A tractor's steered drive unit turns on a crossed roller bearing whose inner ring stays fixed under a bridge plate, and this ring centres and spaces the two. From the bearing's top face upward, the bearing has a 115 mm bore, an inner ring 177.5 mm across and twelve M8 threads on a 139 mm circle, the first at 15°; the bridge has a flat milled face 170 mm across, recessed 1 mm, an 86 mm bore, matching holes and a 4.2 mm pin hole at 0° on the same circle. The 240 mm outer ring turns just below the bridge and must clear it by at least 3 mm, and a 46 mm cable tube turns in the middle. The wheel pushes up with 2,400 N, twice that over floor joints, and its braking tilts the joint with 640 Nm; 150 a year.

Centring needs two spigots that run true to each other, and spacing needs two parallel faces, so this is a turned ring of C45. A 114.96 mm spigot, 6 mm long, enters the bearing, and an 85.94 mm one, 5 mm long, enters the bridge.

The flange between them is 5 mm thick. Less the bridge's 1 mm recess, that leaves 4 mm over the turning outer ring. Its 164 mm diameter stays inside both the milled face and the inner ring, and still surrounds the 139 mm bolt circle. Twelve 9 mm holes let the M8 screws clamp bridge, seat and bearing together. The tilting moment adds about 4 × 640/(12 × 0.139) = 1,500 N to the worst screw, little for an M8. A reamed 4 mm hole holds a pin that fixes the ring's angle to the bridge. The 60 mm bore leaves 7 mm round the cable tube.

CAD program (CadQuery, mm):

```python
"""Bearing seat."""

import cadquery as cq

BRIDGE_Z = 439
WHEEL_D = 230
WHEEL_Z = WHEEL_D / 2
CASE_HEAD = 270
RING_Z = WHEEL_Z + CASE_HEAD
SLEW_BORE = 115
SLEW_B = 28
SLEW_INNER_PCD = 139
SLEW_BOLTS = (12, 15)  # count, first angle
RING_SEAT = 22
SLEW_Z = RING_Z + RING_SEAT
SPOT_FACE, BRIDGE_BORE, SEAT_PIN_AT = (170, 1), 86, (SLEW_INNER_PCD / 2, 0)  # milled flat under the bridge
SEAT_T = BRIDGE_Z + SPOT_FACE[1] - SLEW_Z - SLEW_B
BEARING_SEAT = [(60, -6), (SLEW_BORE - 0.04, -6), (SLEW_BORE - 0.04, 0), (164, 0), (164, SEAT_T), (BRIDGE_BORE - 0.06, SEAT_T), (BRIDGE_BORE - 0.06, SEAT_T + 5),
                (60, SEAT_T + 5)]
CLEAR = {3: 3.4, 4: 4.5, 5: 5.5, 6: 6.6, 8: 9, 10: 11, 12: 13.5}
BREAK = 0.5  # lead-in on turned and bored edges


def broken(profile, size=BREAK):
    """A turned profile of (diameter, z) corners, with its square outside corners chamfered."""
    corners, out = [cq.Vector(d / 2, z) for d, z in profile], []
    for a, b, c in zip(corners[-1:] + corners, corners, corners[1:] + corners[:1]):
        before, after = (b - a).normalized(), (c - b).normalized()
        out += [b - before * size, b + after * size] if b.x > 0 and before.cross(after).z > 0.99 else [b]
    return [(2 * p.x, p.y) for p in out]


count, start = SLEW_BOLTS

seat = (
    cq.Workplane("XZ")
    .polyline([(d / 2, z) for d, z in broken(BEARING_SEAT)])
    .close()
    .revolve(360, (0, 0, 0), (0, 1, 0))
    .faces(">Z")
    .workplane(origin=(0, 0, 0))
    .polarArray(SLEW_INNER_PCD / 2, start, 360, count)
    .hole(CLEAR[8])
    .faces(">Z")
    .workplane(origin=(0, 0, 0))
    .pushPoints([SEAT_PIN_AT])
    .hole(4)
)

result = seat
```
